Dust and spatter from laser cutting must not get into a small vertical slide through the window in its cover.
- The window is 41 mm wide and 94 mm high, with 1 mm corners.
- In front of it a flat plate, 54 wide and 140 high, moves up and down by 15 mm. In mid-position the plate reaches 21 mm below the window and 25 above it.
- The gap between cover and plate is 2.5 mm.
- Seal that gap all round the window over the whole stroke, without scratching the anodised plate or loading the drive noticeably.
- Speed up to 175 mm/s, all day.
- It should be cheap to renew. 60 a year.

The seal rubs constantly in dust, so it is wool felt: soft on the anodising, and it holds particles rather than dragging them along.

It is one frame round the window, 3 mm thick in a 2.5 mm gap. The half millimetre of squeeze keeps it touching while adding little drag.

The width is 5 mm. At the top of the stroke the plate's lower edge is only 6 mm below the window, so a wider frame would come out from under it and collect dust. That makes the frame 51 × 104 mm outside, with 6 mm corners that keep the width even.

Laser cutting gives the closed frame in one piece, with no joints to leak and no die to pay for. It is glued to the cover, and a new one costs little.

The model, in CadQuery:

```python
"""Slide wiper. z = 0 lies on the cover and y points up; the window's middle is at y = -15."""

import cadquery as cq


def both(size, at=0):
    return at - size, at + size


def panel(x, y, thick, r):
    """A rectangle between two x and two y, with round corners."""
    return (
        cq.Workplane("XY", origin=(sum(x) / 2, sum(y) / 2, 0))
        .rect(x[1] - x[0], y[1] - y[0])
        .extrude(thick)
        .edges("|Z")
        .fillet(r)
    )


STROKE = 15  # of the height slide, each way

WIPER_T = 3
WIPER_WIDE = 5
CARRIAGE_Y = 19.5
CARRIAGE_Z = (-45, 15)


def slide_window(more=0):
    return panel(
        both(CARRIAGE_Y + 1 + more),
        (CARRIAGE_Z[0] - STROKE - 2 - more, CARRIAGE_Z[1] + STROKE + 2 + more),
        WIPER_T,
        1 + more,
    )


result = slide_window(WIPER_WIDE).cut(slide_window())
```
